The moving half of the fold in a drone's arm. Lengths run outward from the split between the halves.

- Fixed half: 40.1 mm across, with an 8.2 mm slot between two cheeks, 16 mm over both. The cheeks reach 4.5 mm past the split, and the slot's floor lies 15.25 mm behind it. A vertical 4 mm spring pin crosses it in the plane of the split, 14.5 mm to one side of the axis.
- Swings 140°.
- A locking sleeve, 40.4 mm bore, pulls outward-facing metal at 19 mm towards the split. Its lip, 32.2 mm bore, reaches 23 mm. It must not shake loose.
- Arm tube: 30 mm outside, 27 mm bore, starts at 28 mm, with a 3.2 mm hole in its top at 42 mm.
- Two 4 mm leads, a 2.4 mm lead and sometimes a 6 mm hose pass through and bend at the fold.
- Locked: 91 N upward at 300 mm. Unlocked: about 1 kg at 300 mm, on the pin alone.
- 1,200 a year; wet, dusty.

Locked, the split carries 91 N x 300 mm = 27 N m through its faces and the sleeve. Unlocked, the pin's eye carries the arm alone, so I use hard 7075. The body is turned; the tongue and mouth are milled and the pin hole is reamed in a jig.

The 40.1 mm flange is 19 mm long and gives the sleeve its shoulder. Behind it, a 29.5 mm groove in the 32 mm neck takes a 1.5 mm O-ring. The sleeve's lip squeezes it by 10 %, and its drag resists loosening.

The tongue is 8 mm thick, with a 4.5 mm nose radius that leaves 2.5 mm round the pin. Pockets 15.25 mm deep beside it clear the cheeks through 140°.

The 21 mm bore opens to a chamfered 33 mm mouth, so leads bend gently. A 26.9 mm spigot, 25 mm long, is bonded into the tube with 0.05 mm of glue all round and an M3 cross screw. At its root, 24.8 N m gives about 21 MPa.

The model, in CadQuery:

```python
"""Outer hinge. The tongue of the fold, with the flange that the sleeve pulls on. z runs outward from the split, the arm's top is at -x and the pin at +y."""

import math
import cadquery as cq

OUTER_D = 30
TUBE_WALL = 1.5
OUTER_FROM = 28
OUTER_SCREW = 42
SCREW_D = 3
SPIGOT, GLUE_GAP = 25, 0.05
FOLD_D = 40.1
FOLD_BORE = 21
NECK_D = 32
FLANGE_LENGTH = 19
PIN_Y = 14.5
PIN_D = 4
LUG = 4.5
TONGUE = 8
CHEEK = 8
KNUCKLE_FROM = 7
FOLD_STOP = 140  # the tongue's back meets the floor of the fork
LUG_ROOM = round((FOLD_D / 2 - PIN_Y) * math.tan(math.radians(FOLD_STOP / 2)), 2)
MOUTH_D = 33
MOUTH_EDGE = 0.8
LOCK_GROOVE = (29.5, 20.2, 22.2)


def barrel(d, low, high, edge=0.3):
    """A cylinder with broken ends; a negative edge chamfers a bore."""
    return [(d / 2 - edge, low), (d / 2, low + abs(edge)), (d / 2, high - abs(edge)), (d / 2 - edge, high)]


def turned(outline):
    """The body that a closed outline sweeps about z."""
    return cq.Workplane("XZ").polyline(outline).close().revolve(360, (0, 0), (0, 1))


def beyond(y, width, height):
    """A block from z = 0 up, on the pin's side of y."""
    return cq.Workplane("XY").box(width, FOLD_D, height, centered=(True, False, False)).translate((0, y, 0))


OUTER_SPIGOT = OUTER_D / 2 - TUBE_WALL - GLUE_GAP
groove_d, groove_low, groove_high = LOCK_GROOVE
OUTER_HALF = barrel(FOLD_D, -LUG, FLANGE_LENGTH, 0.5) + [
    (NECK_D / 2, FLANGE_LENGTH),
    (NECK_D / 2, groove_low),
    (groove_d / 2, groove_low),
    (groove_d / 2, groove_high),
    (NECK_D / 2, groove_high),
    (NECK_D / 2, OUTER_FROM - 0.5),
    (NECK_D / 2 - 0.5, OUTER_FROM),
    (OUTER_SPIGOT, OUTER_FROM),
    (OUTER_SPIGOT, OUTER_FROM + SPIGOT - 0.5),
    (OUTER_SPIGOT - 0.5, OUTER_FROM + SPIGOT),
    (OUTER_SPIGOT - 1.2, OUTER_FROM + SPIGOT),
    (FOLD_BORE / 2, OUTER_SCREW + 3),
    (FOLD_BORE / 2, -LUG),
]

# Below the split only the tongue remains
around_tongue = (
    cq.Workplane("XY")
    .circle(FOLD_D)
    .extrude(-LUG)
    .cut(beyond(PIN_Y - LUG, TONGUE, LUG).translate((0, 0, -LUG)))
)

# Two open pockets beside the knuckle
knuckle_cuts = (
    cq.Workplane("XY")
    .pushPoints([(s * (TONGUE + FOLD_D) / 2, KNUCKLE_FROM + FOLD_D / 2) for s in (1, -1)])
    .rect(FOLD_D, FOLD_D)
    .extrude(LUG_ROOM)
)

# The wide end of the fold's bore; its flat side is the knuckle
fold_mouth = (
    cq.Workplane("XY")
    .circle(MOUTH_D / 2)
    .extrude(LUG_ROOM)
    .cut(beyond(PIN_Y - LUG, MOUTH_D, LUG_ROOM))
)
mouth_chamfer = turned(
    [(0, 0), (MOUTH_D / 2 + MOUTH_EDGE, 0), (MOUTH_D / 2, MOUTH_EDGE), (0, MOUTH_EDGE)]
).cut(beyond(KNUCKLE_FROM, FOLD_D, LUG))

# The corner that leaves the knuckle a round nose
nose = (
    cq.Workplane("YZ")
    .moveTo(PIN_Y - LUG, 0)
    .threePointArc(
        (PIN_Y - LUG * math.sqrt(0.5), -LUG * math.sqrt(0.5)),
        (PIN_Y, -LUG),
    )
    .lineTo(PIN_Y, -2 * LUG)
    .lineTo(PIN_Y - 2 * LUG, -2 * LUG)
    .lineTo(PIN_Y - 2 * LUG, 0)
    .close()
    .extrude(CHEEK, both=True)
)

screw_hole = cq.Workplane("YZ").center(0, OUTER_SCREW).circle(SCREW_D / 2).extrude(-FOLD_D)
pin_hole = cq.Workplane("YZ").center(PIN_Y, 0).circle(PIN_D / 2).extrude(FOLD_D / 2, both=True)

result = (
    turned(OUTER_HALF)
    .cut(around_tongue)
    .cut(knuckle_cuts)
    .cut(fold_mouth)
    .cut(mouth_chamfer)
    .cut(nose)
    .cut(screw_hole)
    .cut(pin_hole)
)
```
